A gauging head of 115 g has to be fixed to a robot's tool flange. The part between them must go back at the same angle each time it is removed. Datum: the flange's face and axis.
- Flange (ISO 9409-1-31.5-4-M5): 20 H7 recess 6 mm deep, four M5 threads 10 mm deep on a 31.5 mm circle, and a 5 mm pin on the same circle, midway between two threads, standing out 5 mm.
- Head: M10 stud 10 mm long on its axis, with a hexagonal foot 19 mm across flats. Its 34 mm square body starts 3 mm beyond the foot's seat.
- Movements up to 3 g; the part must centre on the flange to hundredths of a millimetre.
- Coolant mist. 400 a year.

The head is light, so fit matters more than strength. I turn the part from 6061-T6, with the spigot and the flange-side face concentric and square.

A spigot of 19.96 mm, 4 mm long, centres it in the recess. A reamed 5 mm hole, 6 mm deep, takes the pin and fixes the angle.

The disc is 13 mm thick, so the M10 stud has its full 10 mm of thread. The M5 heads are sunk 5.5 mm, because the head's body covers them. Their sinks, 9.5 mm wide, reach out to 20.5 mm from the axis. A disc of the flange's own 40 mm would be cut open there, so I make it 44 mm. Inward they leave flat to 11.0 mm, just enough for the hexagon's corners at 10.97 mm.

The model, in CadQuery:

```python
"""Tool adapter."""

import math
import cadquery as cq

FIT = 0.04
CLEAR = {3: 3.4, 4: 4.5, 5: 5.5, 6: 6.6, 8: 9, 10: 11}
FLANGE_RECESS = 20
FLANGE_PCD = 31.5
ADAPTER_D = 44
ADAPTER_HEIGHT = 13
ADAPTER_SINK = 5.5
ADAPTER_SINK_D = 9.5
ADAPTER_THREAD = 10
SPIGOT = 4
EDGE = 0.4

# Reamed dowel hole, with its pilot drill running on past the reamer
DOWEL_D, DOWEL_DEPTH = 5, 6
PILOT_D, PILOT_DEPTH = DOWEL_D - 0.2, DOWEL_DEPTH + 1
PILOT_TIP = PILOT_DEPTH + PILOT_D / 2 * math.tan(math.radians(20))

spigot = (
    cq.Workplane("XY")
    .circle((FLANGE_RECESS - FIT) / 2)
    .extrude(-SPIGOT)
    .faces("<Z")
    .edges()
    .chamfer(EDGE)
)

adapter_dowel = (
    cq.Workplane("XZ", origin=(FLANGE_PCD / 2, 0, 0))
    .polyline([
        (0, 0),
        (DOWEL_D / 2, 0),
        (DOWEL_D / 2, DOWEL_DEPTH),
        (PILOT_D / 2, DOWEL_DEPTH),
        (PILOT_D / 2, PILOT_DEPTH),
        (0, PILOT_TIP),
    ])
    .close()
    .revolve(360, (0, 0), (0, 1))
)

result = (
    cq.Workplane("XY")
    .circle(ADAPTER_D / 2)
    .extrude(ADAPTER_HEIGHT)
    .faces("|Z")
    .edges()
    .chamfer(EDGE)
    .union(spigot)
    .cut(adapter_dowel)
    .faces(">Z")
    .workplane(origin=(0, 0, 0))
    .hole(ADAPTER_THREAD)
    .polarArray(FLANGE_PCD / 2, 45, 360, 4)
    .cboreHole(CLEAR[5], ADAPTER_SINK_D, ADAPTER_SINK)
)
```
